A contact carrier in a switch is thrown 24 mm by a spring and has to stop without bouncing back, as there is no catch to hold its contacts open. Design the stop.

Six stops share each arrival of up to 8 J (estimated), 1.3 J apiece, and work in both directions. Each sits on a wall 6 mm thick between two poles. The wall has a notch 11 mm wide and 8 mm deep. To each side of it is a pocket 18 mm long, 34 mm high and 9.5 mm deep. Only the 3 mm next to the wall are enclosed; the rest opens into the pole's chamber.

The carrier's towers strike from left and right. Their faces are 33 mm high and 42 mm apart, and the stops alone set the 24 mm. The carrier may overrun by 2.5 mm. Its flat spine, 34 mm wide, slides 0.27 mm above the notch.

Expect contact grease, arc gas and up to 70 °C, for 5,000 changeovers. A switch takes twelve: 18,000 a year.

Rebound matters most here, so I chose fluoroelastomer, which returns little of a blow and stands heat and grease. It gives back more when hot, and how far the carrier then returns is still to be tested.

The piece is an H, die-cut from 8 mm sheet. Two bars, 6 mm thick and 33 mm high, lie against the two sides of the wall. A web 10 mm wide joins them through the notch. One piece therefore serves both directions, and the spine passing above keeps it down without glue or screws.

Over the bars it measures 18 mm, because 42 mm between the towers less 24 mm of stroke leaves that.

A tower meets nearly the whole 33 x 8 mm face. Stopping 1.3 J within 2.5 mm takes about 520 N on average, or 2 MPa, and squeezes the bar by 42 %. The brief's pocket is 1.5 mm deeper than the rubber, which is too little for it to bulge. Rubber keeps its volume: squeezed to 3.5 mm, the bar lies almost wholly in the enclosed 3 mm, and its section must grow from 264 to about 453 mm², where the pocket has 34 x 9.5 = 323 mm². There the bar fills the pocket and goes hard before 2.5 mm, with a force well above 520 N. I have therefore asked the designer of the walls for pockets 15 mm deep, 7 mm deeper than the rubber. They have 510 mm², and the chambers beside them are 22 mm deep, so there is room. The stop needs these pockets; its own shape stays the same.

CAD program (build123d, mm):

```python
"""Buffer. Its web lies in a notch of the wall, under the carrier's spine; a tower strikes the bar at each side."""

from build123d import *

def sizes(**named):
    """The sizes of one feature, by name."""
    return type("Sizes", (), named)


LOOSE = 0.5
PITCH = 120
STROKE = 24
SPINE_V = 17
TOWER_X = 39
BUFFER = sizes(length=PITCH - STROKE - 2 * TOWER_X, width=2 * (SPINE_V - LOOSE), web=10, waist=6, thick=8, bulge=7, corner=0.5)  # the walls' pockets are deeper than the rubber by the bulge


def outline(points, mode=Mode.ADD):
    """A polygon, whichever way its corners run."""
    area = sum(a[0] * b[1] - b[0] * a[1] for a, b in zip(points, points[1:] + points[:1]))
    Polygon(*(points if area > 0 else points[::-1]), align=None, mode=mode)


def both_sides(edge):
    return edge + [(x, -y) for x, y in edge[::-1]]


def buffer_corners():
    end, wall, edge, web = BUFFER.length / 2, BUFFER.waist / 2, BUFFER.width / 2, BUFFER.web / 2
    return both_sides([(end, edge), (wall, edge), (wall, web), (-wall, web), (-wall, edge), (-end, edge)])


with BuildPart() as part:
    with BuildSketch() as plan:
        outline(buffer_corners())
        fillet(plan.vertices(), BUFFER.corner)
    extrude(amount=BUFFER.thick)

result = part.part
```
